Two of these hold a hydraulic actuator's gimbal between them, one above and one below, so that it can swivel. 20 are needed a year.

- Pivot axis: 96 mm ahead of the mounting plate.
- Plate holes, 15 mm from the face next to the gimbal: M12 screws at 0 and ±50 mm, 8 mm dowels at ±25 mm.
- A 30 mm pin is pressed in; its 56 mm flange takes three M6 screws on a 44 mm circle.
- Two M12 studs rise 50 mm from the gimbal, 47 mm either side of the axis. They must end the swivel at ±15° and be clamped at any angle between. Washer and nut need 17.5 mm.
- Load at the pin: 16 kN level, in a bearing whose middle is 12 mm beyond the face next to the gimbal, plus up to 10.9 kN along the axis.

The load along the pin decides the thickness. With a lever of 96 mm, 10.9 kN bends the root with 1.05 kN m. The level 16 kN act 27 mm from mid-thickness and add 0.43 kN m when the actuator pulls. At 140 × 30 mm the 1.48 kN m make 70 MPa, fine for C45. It also puts the screw row at mid-thickness and keeps below the 32.5 mm that studs, washers and nuts allow.

Two curved slots, 13 mm wide on a 47 mm radius, take the studs. Their ends stop the swivel at 15°, and a nut clamps anywhere along them, so stop and lock need no extra parts. The studs pass through the upper lug only; the lower one is made alike. Across the pin, 84 mm of width remains, and 16 kN pulls there with 6 MPa and bends with 34 MPa.

The nose ends 48 mm beyond the axis, with 30 mm corner radii. The lug is milled from block and the pin's seat bored. Screws and dowels enter the rear face, and zinc keeps rust off the sliding side.

The model, in FreeCAD:

```python
"""Lug. The origin is on the pivot axis, in the face next to the gimbal; y runs back to the mounting plate at 96, z away from the gimbal."""

import FreeCAD as App
import Part
from FreeCAD import Vector
from math import cos, degrees, radians, sin, tan

Y = Vector(0, 1, 0)
Z = Vector(0, 0, 1)
SWIVEL = 15
PIN_D = 30
PIN_PCD = 44
LUG_W, LUG_T, LUG_REACH, LUG_NOSE, LUG_R = 140, 30, 96, 48, 30
LUG_SCREW_X, LUG_DOWEL_X = (-50, 0, 50), (-25, 25)
SWIVEL_LOCK_R = 47
SWIVEL_LOCK_D = 12
PITCH = {4: 0.7, 5: 0.8, 6: 1, 8: 1.25, 10: 1.5, 12: 1.75, 16: 2, 20: 2.5}
LEAD_IN, DRILL_POINT = 0.5, 140


class Drilling:
    """A hole from `at` into the face that looks along `out`; kind is tap, ream or bore. A bore goes through."""

    def __init__(self, at, out, kind, d, depth):
        self.at, self.out, self.kind, self.d, self.depth = at, out, kind, d, depth

    @property
    def drill_d(self):
        return round(self.d - PITCH[self.d] + 0.01, 1) if self.kind == "tap" else self.d - 0.2

    @property
    def drill_depth(self):
        return self.depth + (3 * PITCH[self.d] if self.kind == "tap" else 1)


def holes(kind, d, depth, out, level, spots):
    """Equal holes in the face at `level` along `out`; spots give the two other coordinates, in the order x, y, z."""
    k = [abs(v) for v in out].index(1)
    return [Drilling(Vector(*p[:k], level, *p[k:]), out, kind, d, depth) for p in spots]


def ring(pcd, count, start=0):
    turns = [radians(start + 360 * k / count) for k in range(count)]
    return [(pcd / 2 * cos(a), pcd / 2 * sin(a)) for a in turns]


LUG_HOLES = (holes("bore", PIN_D, LUG_T, Z, LUG_T, [(0, 0)])
             + holes("tap", 6, 14, Z, LUG_T, ring(PIN_PCD, 3, -30))
             + holes("tap", 12, 22, Y, LUG_REACH, [(x, LUG_T / 2) for x in LUG_SCREW_X])
             + holes("ream", 8, 13, Y, LUG_REACH, [(x, LUG_T / 2) for x in LUG_DOWEL_X]))


def spin(points):
    """Revolves an outline of (radius, height) about the upright axis."""
    corners = [Vector(r, 0, z) for r, z in points]
    section = Part.Face(Part.makePolygon(corners + corners[:1]))
    return section.revolve(Vector(0, 0, 0), Z, 360)


def hole_section(h):
    r = h.d / 2
    mouth = [(0, 0), (r + LEAD_IN, 0), (r, -LEAD_IN)]
    if h.kind == "bore":
        return mouth + [(r, LEAD_IN - h.depth), (r + LEAD_IN, -h.depth), (0, -h.depth)]
    step = [(r, -h.depth), (h.drill_d / 2, -h.depth)]
    tip = -h.drill_depth - h.drill_d / 2 / tan(radians(DRILL_POINT / 2))
    return mouth + step + [(h.drill_d / 2, -h.drill_depth), (0, tip)]


def hole_room(h):
    room = spin(hole_section(h))
    room.Placement = App.Placement(h.at, App.Rotation(Z, h.out))
    return room


def lock_slot(radius, screw_d, swing, middle=0, play=0.5):
    """A curved slot whose ends stop the lock screw at the given swing."""
    half = swing - degrees(play / radius)
    r = screw_d / 2 + play
    a0, a, a1 = (radians(middle + turn) for turn in (-half, 0, half))

    def polar(distance, angle, along=0):
        return Vector(distance * cos(angle) - along * sin(angle), distance * sin(angle) + along * cos(angle), 0)

    arcs = [
        Part.Arc(polar(radius + r, a0), polar(radius + r, a), polar(radius + r, a1)),
        Part.Arc(polar(radius + r, a1), polar(radius, a1, r), polar(radius - r, a1)),
        Part.Arc(polar(radius - r, a1), polar(radius - r, a), polar(radius - r, a0)),
        Part.Arc(polar(radius - r, a0), polar(radius, a0, -r), polar(radius + r, a0)),
    ]
    return Part.Face(Part.Wire([arc.toShape() for arc in arcs]))


piece = Part.makeBox(LUG_W, LUG_NOSE + LUG_REACH, LUG_T, Vector(-LUG_W / 2, -LUG_NOSE, 0))
nose_edges = [e for e in piece.Edges
              if abs(e.CenterOfMass.y + LUG_NOSE) < 0.001 and abs(e.CenterOfMass.z - LUG_T / 2) < 0.001]
piece = piece.makeFillet(LUG_R, nose_edges)

slots = [lock_slot(SWIVEL_LOCK_R, SWIVEL_LOCK_D, SWIVEL, middle).extrude(Z * LUG_T) for middle in (0, 180)]
piece = piece.cut(slots + [hole_room(h) for h in LUG_HOLES])

result = piece
Part.show(result)
```
